- Two posts hold a guard rail along the open side of a machine deck, between the operator and a moving table.
- Datum: the deck's top and its outer edge.
- Deck: 20 mm steel plate, part of a welded assembly. The posts' centres are 18 in from the edge and 400 apart.
- Guard rail: 30 x 30 bar, 430 long, removable. Its underside is 227 above the deck, with a 6.6 mm hole over each post's centre, counterbored from above to leave 14 under the head of an M6 x 25 screw.
- The rail carries a door switch, whose key must find its slot each time the door shuts.
- Room at each post: 60 inward from the deck's edge; behind that are the table and the tape unit.
- Load: someone leaning on the rail, taken as 200 N sideways at 242 above the deck, all on one post.
- 40 a year, for a clean room.

A person may lean on the rail, and the door switch on it must still line up afterwards. The post therefore has to be stiff more than strong.

I use 30 x 30 mm bright bar in S235, sawn to 227 mm. It is as wide as the rail, so the two meet flush. Bright bar is straight and true to size, and needs no milling. The post is welded to the deck and painted with it, which leaves no foot flange in the 60 mm of room.

With 200 N at 242 mm the root sees 48,400 / 4,500 = 11 MPa. The top moves about 200 x 227³ / (3 x 210,000 x 67,500) = 0.06 mm, which the switch key won't notice.

The rail has to come off, so the post has one M6 thread in the middle of its top, 14 mm deep for 11 mm of screw. One is enough, because the second post keeps the rail from turning.

CAD program (build123d, mm):

```python
"""Side guard post. Its origin is its lower inner corner, on the deck's top; the deck's outer edge lies at x = 33."""

import math
from functools import cache
from itertools import product as cross
from typing import NamedTuple
from build123d import *

Z = Vector(0, 0, 1)
HERE = Location()
THREAD_PITCH = {3: 0.5, 4: 0.7, 5: 0.8, 6: 1, 8: 1.25, 10: 1.5, 16: 2}
CAP, BUTTON, GRUB, EARTHING = "ISO4762", "ISO7380", "ISO4026", "earthing screw with captive toothed lock washer"
RETAINING = "bearing retaining screw with locking patch, flat head 19.5,"
SCREW_LENGTHS = {  # the lengths that are kept in stock
    CAP: {3: (8,), 4: (8, 16, 60), 5: (8, 16, 20, 35, 70, 110), 6: (25,), 8: (20,)},
    BUTTON: {4: (8,)},
    RETAINING: {8: (10,)},
    GRUB: {5: (5,)},
    EARTHING: {5: (8,)},
}
SCREW_NAMES = {CAP: "Cap screw", BUTTON: "Button screw", GRUB: "Set screw", EARTHING: "Earth screw", RETAINING: "Retaining screw"}


class Span(NamedTuple):
    """The room that a piece takes in its section."""

    x0: float
    x1: float
    y0: float
    y1: float
    z0: float
    z1: float
    x = property(lambda s: (s.x0 + s.x1) / 2)
    y = property(lambda s: (s.y0 + s.y1) / 2)
    z = property(lambda s: (s.z0 + s.z1) / 2)
    low = property(lambda s: Vector(s.x0, s.y0, s.z0))
    size = property(lambda s: (s.x1 - s.x0, s.y1 - s.y0, s.z1 - s.z0))

    def xs(self, inset=0):
        return self.x0 + inset, self.x1 - inset

    def ys(self, inset=0):
        return self.y0 + inset, self.y1 - inset

    def zs(self, inset=0):
        return self.z0 + inset, self.z1 - inset

    def but(self, **faces):
        return self._replace(**faces)

    def inset(self, x=0, y=0, z=0):
        return Span(*self.xs(x), *self.ys(y), *self.zs(z))


class Screws(NamedTuple):
    """A set of like screws. The points lie on the joint face, way is where the shanks point, grip is what they clamp."""

    kind: str
    d: int
    length: int
    grip: float
    seats: tuple
    size = property(lambda s: f"M{s.d}x{s.length}")
    name = property(lambda s: f"{SCREW_NAMES[s.kind]} {s.size}")

    def on(self, *places):
        return self._replace(seats=tuple(place * seat for place in places for seat in self.seats))


def grid(xs, ys, zs):
    return list(cross(*(v if isinstance(v, tuple) else (v,) for v in (xs, ys, zs))))


def facing(at, z_way, x_way=None):
    return Location(Plane(origin=at, z_dir=z_way, x_dir=x_way))


def shifts(xs=0, ys=0, zs=0):
    return [Pos(*point) for point in grid(xs, ys, zs)]


def screws(d, way, points, grip, bite=None, kind=CAP):
    length = next(n for n in SCREW_LENGTHS[kind][d] if n >= grip + (bite or 1.25 * d))
    return Screws(kind, d, length, grip, tuple(facing(point, way) for point in points))


def corner(span):
    """Where the origin of a piece lies: the low corner of its span."""
    return Pos(span.low)


def datum(span):
    """The work plane on which section sizes give a piece that has this corner as its origin."""
    return Plane(origin=-span.low)


FLOOR_Z = 120
TABLE_STAND = Span(600, 1098, 430, 1310, FLOOR_Z, 735)
DECK = TABLE_STAND.but(x0=515, y0=345, z0=TABLE_STAND.z1, z1=755)
SIDE_POST = Span(1065, 1095, 440, 470, DECK.z1, 982)
SIDE_POSTS = shifts(ys=(0, 400))
SIDE_RAIL_SCREWS = screws(6, -Z, [(SIDE_POST.x, SIDE_POST.y, SIDE_POST.z1)], 14, 10).on(*SIDE_POSTS)
CUT = Mode.SUBTRACT
FROM_BASE = (Align.CENTER, Align.CENTER, Align.MIN)


def block(span, each=(HERE,), mode=Mode.ADD):
    with Locations(*[place * corner(span) for place in each]):
        Box(*span.size, align=Align.MIN, mode=mode)


def holes_for(fixing, d, start, depth, each):
    """Holes on the axes of a set of screws; a piece that stands in several places gets those of each."""
    with Locations(*[place.inverse() * seat * Pos(0, 0, start) for place in each for seat in fixing.seats]):
        Cylinder(d / 2, depth, align=FROM_BASE, mode=CUT)


def tap_depth(fixing):
    return fixing.length - fixing.grip + math.ceil(6 * THREAD_PITCH[fixing.d]) / 2


def tap(*fixings, each=(HERE,), depth=None, sunk=0):
    for fixing in fixings:
        lead = sunk + 1 if fixing.kind == GRUB else 0
        holes_for(fixing, fixing.d, -lead, (depth or tap_depth(fixing)) + lead, each)


@cache
def make_side_guard_post():
    with BuildPart(datum(SIDE_POST)) as part:
        block(SIDE_POST)
        tap(SIDE_RAIL_SCREWS)
    return part.part


result = make_side_guard_post()
```
